Four bars hang below the rails of a small robot vehicle and carry its battery cradle and electronics tray, both welded on top. Take the middle of the bar's top face as datum: 20 mm square posts stand on it at 177.5 mm to each side, and the floor is 86 mm below. The suspension lets the frame sink by up to 11 mm. The battery weighs 6 kg and the electronics 4 kg, but the greater load comes through the posts. Wheels outboard of the rails bend the front bar with up to 100 N m, uniformly along its length. Floors are mopped wet. The ends are closed with push-in plugs, and 400 bars are needed a year.

The 100 N m from the wheels sizes the bar. A 20 × 20 × 3 mm tube has about 900 mm³, which gives 111 MPa against the 205 MPa yield of 304. The weight of battery and electronics adds little.

A 40 mm deep tube would be stiffer, but it would come within 35 mm of the floor with the frame fully down. The 20 mm tube leaves 55 mm. Its width also matches the posts, so their sides line up for welding.

The bar is sawn to 375 mm, flush with the outer faces of the posts. That gives each post a full seat and leaves the ends open for the plugs. Stainless steel stands the wet floor below. A 3 mm hole sits in one side wall, 150 mm to each side of the middle.

CAD program (CadQuery, mm):

```python
"""Hanger bar. It lies along y with z up; the origin is its centre, 10 mm below the middle of its top face."""

import cadquery as cq

TUBE = 20
TUBE_WALL, TUBE_INNER_R = 3, 1
TUBE_R = TUBE_INNER_R + TUBE_WALL
RAIL_Y = 177.5
HANGER_L = 2 * RAIL_Y + TUBE
VENT_D = 3
HANGER_VENT_Y = 150


def rounded_bar(size, radius):
    return cq.Workplane("XY").box(size, HANGER_L, size).edges("|Y").fillet(radius)


part = rounded_bar(TUBE, TUBE_R).cut(rounded_bar(TUBE - 2 * TUBE_WALL, TUBE_INNER_R))

vents = (
    cq.Workplane("YZ")
    .pushPoints([(y * HANGER_VENT_Y, 0) for y in (-1, 1)])
    .circle(VENT_D / 2)
    .extrude(TUBE)
)

result = part.cut(vents)
```
